- Connects the glass outlet of a separatory funnel to a hose, and comes off by hand for cleaning.
- Datum: the outlet's rim, about 17 mm across; heights go up into the glass.
- Glass: internal round thread GL14 (14 × 2.5) from 0 to 11.9 mm. Then a cone at 25 degrees to the axis, narrowing to a 9 mm bore at 17.2 mm.
- O-ring: 7 × 2, FEP-jacketed, sealing on that cone with 15 to 25% squeeze. Tightening harder must not change the squeeze.
- Hose: 8 mm bore, pushed on with about 40 N.
- Passage: at least 4 mm.
- Torque by hand: up to 0.3 N m.
- The sample runs through: solvents, acids, 0 to 110 °C. Autoclaved.
- 3,000 a year.

The sample runs through the bore and round the nose, so the barb is PTFE, turned from rod because PTFE can't be injection moulded.

A 20 mm collar lands on the glass rim and sets the depth. The O-ring's groove starts 14.8 mm above it, which puts the ring's centre at 15.8 mm, 0.6 mm from the glass cone. That squeezes the 2 mm cord by 0.4 mm, or 20%, however hard the collar is tightened. The shoulder behind the ring stays 0.4 mm off the glass, so PTFE never takes the wedge.

The thread's crests run from 4 to 11.6 mm, three turns, with a relief of 11.2 mm below for the tool to run out. Three hose crests of 9.5 mm stretch the 8 mm hose by 19%, and the 7 mm tip leads it on. The bore is 4 mm, opened to 6 mm at the top to lead the last drops in, and the tip keeps a 1.5 mm wall. The collar is knurled for the fingers.

CAD program (build123d, mm):

```python
"""Hose barb. Z runs up from its tip; the brief's datum, the outlet's rim, is at Z = 33."""

from build123d import *

FLOW_D = 4
OUTLET_Z = 33
OUTLET_THREAD = 14
BARB_L, BARB_D, BARB_ROOT_D, BARB_PITCH, BARBS = 51.5, 9.5, 8.4, 4.2, 3
TIP_D, TIP_L = 7, 1.2  # lead-in for the hose
COLLAR_D, COLLAR_FROM, COLLAR_TO = 20, 25.5, OUTLET_Z  # the collar lands on the outlet's rim and so limits the O-ring's squeeze
KNURL_TEETH, KNURL_DEPTH = 54, 0.25
RELIEF_D, RELIEF_TO, BARB_THREAD_TO = 11.2, 37, 46
NOSE_D, BACKING_D, GROOVE_Z, GROOVE_W = 7.4, 10.4, 47.8, 2.8
NOSE_FUNNEL_D = 6  # leads the last drops into the bore
OUTLET_RING = (7, 2, 0.4)
BARB_CREST_TO = BARB_THREAD_TO - (OUTLET_THREAD - RELIEF_D) / 2


def turned(profile):
    """Solid of revolution about Z from points (r, z), or (r, z, corner radius)."""
    with BuildPart() as solid:
        with BuildSketch(Plane.XZ):
            with BuildLine():
                FilletPolyline([p[:2] for p in profile], radius=[p[2] if len(p) > 2 else 0 for p in profile], close=True)
            make_face()
        revolve(axis=Axis.Z)
    return solid.part


def to_axis(profile):
    """An open profile, closed along the axis."""
    return [(0, profile[0][1]), *profile, (0, profile[-1][1])]


def barb_hose_end():
    """From the tip to the collar's top."""
    root, crest = BARB_ROOT_D / 2, BARB_D / 2
    teeth = [p for k in range(BARBS) for p in ((root, k * BARB_PITCH), (crest, (k + 1) * BARB_PITCH - 0.8), (crest, (k + 1) * BARB_PITCH - 0.55))]
    return [(TIP_D / 2, 0), (root + 0.15, TIP_L), *teeth[1:], (root, BARBS * BARB_PITCH), (crest, (BARBS + 1) * BARB_PITCH - 0.8), (crest, COLLAR_FROM, 0.4),
            (COLLAR_D / 2 - 0.4, COLLAR_FROM), (COLLAR_D / 2, COLLAR_FROM + 0.4), (COLLAR_D / 2, COLLAR_TO - 0.4)]


def barb_screw_end():
    """From the collar's top to the nose."""
    relief, thread, groove = RELIEF_D / 2, OUTLET_THREAD / 2, OUTLET_RING[0] / 2
    return [(COLLAR_D / 2 - 0.4, COLLAR_TO), (relief, COLLAR_TO), (relief, RELIEF_TO), (thread, RELIEF_TO), (thread, BARB_CREST_TO),
            (relief, BARB_THREAD_TO), (BACKING_D / 2, GROOVE_Z), (groove, GROOVE_Z), (groove, GROOVE_Z + GROOVE_W),
            (NOSE_D / 2, GROOVE_Z + GROOVE_W), (NOSE_D / 2, BARB_L - 0.3), (NOSE_D / 2 - 0.3, BARB_L)]


with BuildPart() as barb:
    add(turned(to_axis(barb_hose_end() + barb_screw_end())))
    with Locations((0, 0, BARB_L)):
        CounterSinkHole(FLOW_D / 2, NOSE_FUNNEL_D / 2, counter_sink_angle=90)
    with BuildSketch(Plane.XY.offset(COLLAR_FROM)):  # straight knurl
        with PolarLocations(COLLAR_D / 2, KNURL_TEETH):
            RegularPolygon(KNURL_DEPTH, 4)
    extrude(amount=COLLAR_TO - COLLAR_FROM, mode=Mode.SUBTRACT)

result = barb.part
```
